Two safety shutters in a 10 kV cell move up and down as one. Ties join them at both edges; the left tie guides them. I need the right one, which must carry without guiding. 300 a year.

Sizes are from the cell's centre line (x) and the ground (z), with the shutters raised. The shutters end at x = 386 and lie at z = 420 to 720 and 1,380 to 1,680; rails begin at z = 1,637 beside the upper one. They drop 290.

The tie runs on two fixed shoulder screws, 8 across, at x = 371, z = 819 and 1,041, between plastic rings 18 across. Welding may pull the shutters out of width, so allow 2.75 of float each way. A lever lifts the tie near its foot, at z = 435. Each shutter weighs about 40 N. Live bars end at x = 235 and need 120 of air.

The tie has to hang two shutters on one lifting point and leave their sideways position to the other edge. It is an angle, 27 x 30 x 2 and 1,200 long, of S235, laser-cut, bent, welded to the shutters and powder coated with them. It reaches from the lower shutter's foot at z = 420 to 1,620, 17 below the rails.

One slot takes both screws. It is 13.5 wide: 8 + 2 x 2.75. Centred, the 18 mm rings span it; at full float they still overlap one edge by 5. It runs 622 between its end centres, which covers the screws' spacing of 222 and the drop of 290.

Beside the slot only two strips remain, 5.25 x 2 and 8.25 x 2. Alone, over the 660 between the shutters, they would buckle at about 43 N, hardly more than the upper shutter's weight. The second leg prevents that.

The leg on the shutters is the narrower one, for the sake of the air. At 30 wide, its inner edge is at x = 356 when centred, 121 from the live bars. At full float inward it comes to 353.25, and the air is 118.25, which misses the 120 by 1.75. So that leg is 27 wide, with 3 off the inner edge over the whole length, which leaves 121.25 at full float. The strip there is 5.25 wide and still backs the rings; the second leg keeps the tie stiff. The second leg also has two 9 mm holes.

The model, in FreeCAD:

```python
"""Floating tie.

x = 0 is the slot's middle line, 371 from the cell's centre line, and x points outward.
y = 0 is 1,020 above the ground with the shutters raised, and y points down.
z = 0 is the face that lies on the shutters; the second leg points to -z.
"""

import math
import FreeCAD as App
import Part
from FreeCAD import Vector

SHEET_T = 2
WINDOW_H = 280
HATCH_Z = (830, 1030)
HATCH_LAP = 22
HATCH_BOLT_Z = (HATCH_Z[0] - HATCH_LAP / 2, HATCH_Z[1] + HATCH_LAP / 2)
CONTACT_Z = (280, 1240)
SHUTTER_LAP = 10
TIE_STRIP_W = 30
TIE_TRIM = 3  # off the face's inner edge, which leaves 121.25 of air at full float
TIE_SLOTS = (8.8, 13.5)
SHUTTER_DROP = WINDOW_H + SHUTTER_LAP
SHUTTER_H = WINDOW_H + 2 * SHUTTER_LAP
SHUTTER_Z = [z + WINDOW_H / 2 for z in CONTACT_Z]  # lower edges, open
SHUTTER_NOTCH = (10, 60)  # its top corners pass the top rails
TIE_STRIP_Z = (SHUTTER_Z[0], SHUTTER_Z[1] + SHUTTER_H - SHUTTER_NOTCH[1])
PADLOCK_HOLE = 9
SHUTTER_LOCK_OUT = 19
SHUTTER_LOCK_Z = 1400


def mid(pair):
    return (pair[0] + pair[1]) / 2


def span(pair):
    return pair[1] - pair[0]


def line(a, b):
    return Part.makeLine(a, b)


def arc(a, b, c):
    return Part.Arc(a, b, c).toShape()


slot_w = TIE_SLOTS[1]

middle = mid(TIE_STRIP_Z)
length = span(TIE_STRIP_Z)

# Angle section, with an inside radius of one thickness at the bend
t = SHEET_T
half = TIE_STRIP_W / 2
y0 = -length / 2
bend = Vector(half - 2 * t, y0, -2 * t)
diagonal = Vector(math.sqrt(0.5), 0, math.sqrt(0.5))
outer_top = bend + Vector(0, 0, 2 * t)
outer_side = bend + Vector(2 * t, 0, 0)
inner_top = bend + Vector(0, 0, t)
inner_side = bend + Vector(t, 0, 0)
edge_top = Vector(TIE_TRIM - half, y0, 0)
edge_under = Vector(TIE_TRIM - half, y0, -t)
foot_outer = Vector(half, y0, -TIE_STRIP_W)
foot_inner = Vector(half - t, y0, -TIE_STRIP_W)
section = Part.Wire([
    line(edge_top, outer_top),
    arc(outer_top, bend + diagonal * (2 * t), outer_side),
    line(outer_side, foot_outer),
    line(foot_outer, foot_inner),
    line(foot_inner, inner_side),
    arc(inner_side, bend + diagonal * t, inner_top),
    line(inner_top, edge_under),
    line(edge_under, edge_top),
])
part = Part.Face(section).extrude(Vector(0, length, 0))

# Slot along the face
r = slot_w / 2
v = HATCH_BOLT_Z[1] + SHUTTER_DROP - middle
outline = Part.Wire([
    line(Vector(r, -v, -t), Vector(r, v, -t)),
    arc(Vector(r, v, -t), Vector(0, v + r, -t), Vector(-r, v, -t)),
    line(Vector(-r, v, -t), Vector(-r, -v, -t)),
    arc(Vector(-r, -v, -t), Vector(0, -v - r, -t), Vector(r, -v, -t)),
])
part = part.cut(Part.Face(outline).extrude(Vector(0, 0, t)))

# Two holes through the second leg, as in the left tie; only there do they serve a padlock
lock = SHUTTER_LOCK_Z - middle
for y in (-lock, lock):
    part = part.cut(Part.makeCylinder(PADLOCK_HOLE / 2, half, Vector(0, y, -SHUTTER_LOCK_OUT), Vector(1, 0, 0)))

result = part
Part.show(result)
```
